Moving face of a robot joint; it must look different from the black fixed end. Depths in mm from this face.
- Link: pilot Ø35 0/−0.03, 3 high; six M3, 6 deep, on Ø26 at 50° and every 60°; three Ø3 dowels, 3 deep, at 20°, 140°, 260°.
- Bearing inner ring: bore 30, depth 4.7 to 9.7, to be clamped against a gear carrier that ends at 8.3.
- Three gear pins, Ø3.98, at radius 10.8, 20°, 140°, 260°, reach forward to 5.9. Three M3 screws on Ø24 at 80°, 200°, 320° reach 2.9.
- Small bearing Ø8 × 2.5 on the axis, depth 5.7 to 8.2.
- Flush cap Ø17.96 × 2, with a Ø5 hub to 4.6 and two M2 screws on Ø12 at 100° and 280°, reaching 5.05.
- O-ring 33.5 × 1.5 in a fixed Ø36 throat, depth 3 to 4.7. Grease stays behind it.
- Loads: 34 N m reversing; 1.5 kN sideways or 1.3 kN outward.
- 3,000 a year.

Torque arrives through three pins: 34 / (3 × 0.0108) = 1,050 N each. About 1.7 mm of full bore carries each pin end, so the pressure is near 155 MPa. The usual limit for a pin under reversing load is a quarter of the tensile strength, 0.25 × 540 = 135 MPa, so the pins alone would be 15% over. The clamped bearing ring must help: carrier screws set to 1 N m press on it with about 5 kN, or 3.7 kN under the outward load. At a friction of 0.12 and a radius of 15.8 that carries 7 N m, which leaves the pins 27 N m and 123 MPa. 7075 bears that, but the margin is thin and rests on the screws' torque. The part is turned with pilot, neck and bearing seats in one chucking, then drilled, and anodised red to mark the moving end.

It is 8.2 thick and so stops 0.1 short of the carrier, which lets the screws squeeze the bearing ring against the shoulder. The Ø33.4 neck leaves 1.3 for the 1.5 O-ring, a squeeze of 13%.

All holes off the axis are blind, to keep grease in. Dowel and pin holes share their angles, and 1.9 of metal stays between their ends. The carrier screws' core holes stop 1.35 under the face. The centre is bored through at Ø6.8, and the cap closes it.

The model, in CadQuery:

```python
"""Output flange. z = 0 is its rear face, 8.2 behind the moving face, and z points to the moving face.

Names that end in _Z are stations along the joint, on which the moving face lies at 61.
"""

import math
import cadquery as cq

FACE_Z = 58
OUTPUT_Z = 61
SEAM = 0.1  # the seams are open, or their edges broken, by this much
CLOCK = 20  # angle of the first output dowel and the first gear pin
PILOT_D = 34.98  # output pilot 35 0/-0.03
OUTPUT_PCD = 26
MOUNT_COUNT, MOUNT_DEPTH, MOUNT_ANGLE = 6, 6, CLOCK + 30
DOWEL_D = 3  # 3 +0.03/0
OUTPUT_DOWEL_DEPTH = 3  # three
CAP_D, CAP_T, CAP_PCD, CAP_ANGLE = 18, 2, 12, 100
LEAD, BREAK = 0.3, 0.2  # lead-in chamfer and broken edge
SLIP = 0.02
RUN_OUT = 0.5  # a drill goes this far past the reamer
M2, M3 = 2, 3
PITCH = {M2: 0.4, M3: 0.5}
NECK_D = 33.4
MODULE = 0.6
SUN_TEETH = 12
PLANET_TEETH = 24
PLANETS = 3
ORBIT = MODULE * (SUN_TEETH + PLANET_TEETH) / 2
PIN_END_D, PIN_IN_FLANGE = 4, 2.3  # bore for the gear pins' ends, and their reach into the flange
CARRIER_PCD = 24
FLANGE_Z, FLANGE_BORE, CARRIER_TAP, CAP_TAP = 52.8, 6.8, 6.1, 3.7
MAIN_BEARING = (30, 41, 5)
MAIN_Z = 51.3
PILOT_BEARING = (5, 8, 2.5)  # MR85


def polar(d, angle):
    return d / 2 * math.cos(math.radians(angle)), d / 2 * math.sin(math.radians(angle))


def circle_of(d, count, start):
    return [polar(d, start + 360 / count * k) for k in range(count)]


OUTPUT_HOLES = circle_of(OUTPUT_PCD, MOUNT_COUNT, MOUNT_ANGLE)
OUTPUT_DOWELS = circle_of(OUTPUT_PCD, 3, CLOCK)
CAP_HOLES = circle_of(CAP_PCD, 2, CAP_ANGLE)
SECOND_PINS = circle_of(2 * ORBIT, PLANETS, CLOCK)
CARRIER_HOLES = circle_of(CARRIER_PCD, PLANETS, CLOCK + 60)


def contour(origin, *corners):
    """A closed half section as (radius, z), from corners (diameter, station[, chamfer]); z = 0 lies at the station origin."""
    points, out = [cq.Vector(c[0] / 2, c[1] - origin) for c in corners], []
    for k, corner in enumerate(corners):
        here, neighbours = points[k], (points[k - 1], points[(k + 1) % len(points)])
        out += [here + (n - here).normalized() * corner[2] for n in neighbours] if len(corner) > 2 else [here]
    return [(round(p.x, 4), round(p.y, 4)) for p in out]


def holes(places, d, start, depth):
    """Round holes that run from z = start, toward +z if depth is positive."""
    return cq.Workplane("XY", origin=(0, 0, start)).pushPoints(places).circle(d / 2).extrude(depth)


MAIN_END_Z = MAIN_Z + MAIN_BEARING[2]
CAP_Z = OUTPUT_Z - CAP_T
MAIN_SEAT_D = MAIN_BEARING[0] - SLIP
OUTPUT_FLANGE = contour(FLANGE_Z, (MAIN_SEAT_D, FLANGE_Z, LEAD), (MAIN_SEAT_D, MAIN_END_Z), (NECK_D, MAIN_END_Z, BREAK), (NECK_D, FACE_Z), (PILOT_D, FACE_Z, SEAM),
                        (PILOT_D, OUTPUT_Z, LEAD), (CAP_D, OUTPUT_Z, SEAM), (CAP_D, CAP_Z), (FLANGE_BORE, CAP_Z), (FLANGE_BORE, FLANGE_Z + PILOT_BEARING[2]),
                        (PILOT_BEARING[1] + SLIP, FLANGE_Z + PILOT_BEARING[2]), (PILOT_BEARING[1] + SLIP, FLANGE_Z, LEAD))


def blind_taps(places, size, start, depth):
    """Threads, and their core holes a pitch and a half deeper."""
    core_depth = depth + math.copysign(1.5 * PITCH[size], depth)
    return holes(places, size, start, depth).union(holes(places, size - PITCH[size], start, core_depth))


top = OUTPUT_Z - FLANGE_Z
result = (
    cq.Workplane("XZ")
    .polyline(OUTPUT_FLANGE)
    .close()
    .revolve(360, (0, 0, 0), (0, 1, 0))
    .cut(blind_taps(OUTPUT_HOLES, M3, top, -MOUNT_DEPTH))  # six M3 on 26 for the moving link
    .cut(holes(OUTPUT_DOWELS, DOWEL_D, top, -OUTPUT_DOWEL_DEPTH - RUN_OUT))
    .cut(blind_taps(CAP_HOLES, M2, top - CAP_T, -CAP_TAP))
    .cut(holes(SECOND_PINS, PIN_END_D, 0, PIN_IN_FLANGE + RUN_OUT))  # the planet pins drive the flange
    .faces("<Z")
    .edges(cq.selectors.RadiusNthSelector(0))
    .chamfer(LEAD)
    .cut(blind_taps(CARRIER_HOLES, M3, 0, CARRIER_TAP))
)
```
